**Outer disc of a toy rover's wheel**
- Closes the wheel's outer face and lets a child see that the wheel turns.
- Positions run outward along the axle from the tyre's middle plane.
- The tyre's mouth is 24.8 mm across. Behind it, an inward face at +6.5 mm runs from 12.4 to 14.3 mm radius. The disc comes in from behind and must stay for good.
- The wheel's back carries a hub 6.4 mm across, which reaches +4.1 mm on the axis and must stay clear.
- The toy's width limit leaves room out to +9.55 mm.
- Load: 30 N pushed inward by a hand, and fingers pulling outward.
- Six a toy, 600,000 a year, with no painting.

A plain disc would look still while it turns, so this one is a dish crossed by an arched bar. The bar is 6.4 mm wide at its root and rises to +9.55 mm, 0.75 mm above the rim.

- The visible disc is 24.6 mm across, 0.1 mm clear of the mouth all round. A 28.2 mm flange lies behind the tyre's lip, so outward pulls bear on the lip itself.
- An energy director 0.6 mm wide runs round the flange at 13.3 mm radius. Ultrasonic welding melts it into the tyre. A 30 N push on that ring is 30 / (2π x 13.3 x 0.6) = 0.6 MPa.
- Behind the middle, the bar's two walls end at +4.6 mm, which clears the hub by 0.5 mm in height.
- The bar is cored from behind by a 3.4 mm slot, leaving a skin of about 1.8 mm at its crown against sink marks.

It is ABS, coloured in the resin. A two-plate mould is enough, gated on the flange, where the tyre hides the mark.

CAD program (build123d, mm):

```python
"""Hub cap."""

from math import copysign, radians, sin
from build123d import *

DRAFT = 1.0
CUT = Mode.SUBTRACT
RIDGE_H, RIDGE_W = 0.35, 0.6  # energy director of each ultrasonic weld, drawn sunk in the face that it melts into
WIDTH = 114.3
TYRE_HALF = 8.8
TRACK = 47.6
HUB_R, HUB_BAR, HUB_SEAT = 12.3, 6.4, 6.5
AXES = {"x": Vector(1, 0, 0), "y": Vector(0, 1, 0), "z": Vector(0, 0, 1)}
ON_FLOOR = (Align.CENTER, Align.CENTER, Align.MIN)


def across(axis, at):
    """The sketch plane square to an axis: it takes (y, z), (x, z) or (x, y)."""
    return {"x": Plane.YZ.offset(at), "y": Plane.XZ.offset(-at), "z": Plane.XY.offset(at)}[axis]


def outline(corners, plane=Plane.XY):
    """A closed sketch; a corner's third number is its radius."""
    with BuildSketch(plane) as sketch:
        Polygon(*[c[:2] for c in corners], align=None)
        for u, v, radius in (c for c in corners if len(c) > 2 and c[2]):
            fillet(sketch.vertices().sort_by_distance((u, v, 0))[0], radius)
    return sketch.sketch


def rect(u0, u1, v0, v1, radius=0):
    return [(u0, v0, radius), (u1, v0, radius), (u1, v1, radius), (u0, v1, radius)]


def drawn(axis, start, end, corners, slope=DRAFT, edge=0):
    """An extrusion that narrows from start to end by the draft, with its far edge rounded."""
    plane, way = across(axis, start), AXES[axis] * copysign(1, end - start)
    with BuildPart() as feature:
        extrude(outline(corners, plane), abs(end - start), dir=way)
        if slope:
            draft([f for f in feature.faces() if abs(f.normal_at().dot(way)) < 0.5], Plane(plane.origin, z_dir=way), slope)
        if edge:
            fillet(feature.faces().sort_by(Axis(plane.origin, way))[-1].edges(), edge)
    return feature.part


def prism(axis, start, end, corners, mode=Mode.ADD, slope=DRAFT, edge=0):
    add(drawn(axis, start, end, corners, slope, edge), mode=mode)


def post(axis, start, end, at, d, mode=Mode.ADD, slope=DRAFT):
    """A round boss or cored hole of diameter d at its start."""
    length = abs(end - start)
    with Locations(Plane(across(axis, start).from_local_coords(at), z_dir=AXES[axis] * copysign(1, end - start))):
        if slope:
            Cone(d / 2, d / 2 - length * sin(radians(slope)), length, align=ON_FLOOR, mode=mode)
        else:
            Cylinder(d / 2, length, align=ON_FLOOR, mode=mode)


def turned(profile, at=Location(), mode=Mode.ADD):
    """A body of revolution from corners (radius, height)."""
    plane = Plane(at)
    revolve(outline(profile, Plane(plane.origin, x_dir=plane.x_dir, z_dir=-plane.y_dir)), Axis(plane.origin, plane.z_dir), mode=mode)


def ridge(radius, height, way=1):
    """The corners of an energy director on a turned face, from the inside outward."""
    return [(radius - RIDGE_W / 2, height), (radius, height + way * RIDGE_H), (radius + RIDGE_W / 2, height)]


crown = WIDTH / 2 - TRACK
with BuildPart() as cap:
    turned([(0, 7.2), (3.4, 7.2, 2), (4.8, 5), (9.4, 5.3, 2.5), (HUB_R - 1.2, TYRE_HALF, 0.45), (HUB_R - 0.05, TYRE_HALF, 0.45), (HUB_R, HUB_SEAT),
            *ridge(HUB_R + 1, HUB_SEAT), (HUB_R + 1.8, HUB_SEAT), (HUB_R + 1.8, HUB_SEAT - 1.3), (HUB_R - 0.6, HUB_SEAT - 1.3), (10.2, 3.8), (4, 3.6), (2.8, 5.8), (0, 5.8)])
    with BuildPart():
        with BuildSketch(Plane.XZ):
            with BuildLine():
                ThreePointArc((-HUB_R, 6.8), (0, crown), (HUB_R, 6.8))
                Polyline((HUB_R, 6.8), (HUB_R, 4.6), (-HUB_R, 4.6), (-HUB_R, 6.8))
            make_face()
        extrude(amount=HUB_BAR, both=True)
        prism("z", 4.6, 11, rect(-14, 14, -HUB_BAR / 2, HUB_BAR / 2), Mode.INTERSECT, 3)
        fillet([e for e in edges() if e.center().Z > crown - 0.5], 0.6)
        post("z", 4.6, 11, (0, 0), 2 * HUB_R - 1.4, Mode.INTERSECT)
    prism("y", -1.7, 1.7, [(-9.4, 3), (-9, 6.4), (0, crown - 1.2, 25), (9, 6.4), (9.4, 3)], CUT, 0)
    draft([f for f in cap.faces().filter_by(GeomType.PLANE) if abs(abs(f.center().Y) - 1.7) < 0.01], Plane.XY.offset(3.6), -DRAFT)

result = cap.part
```
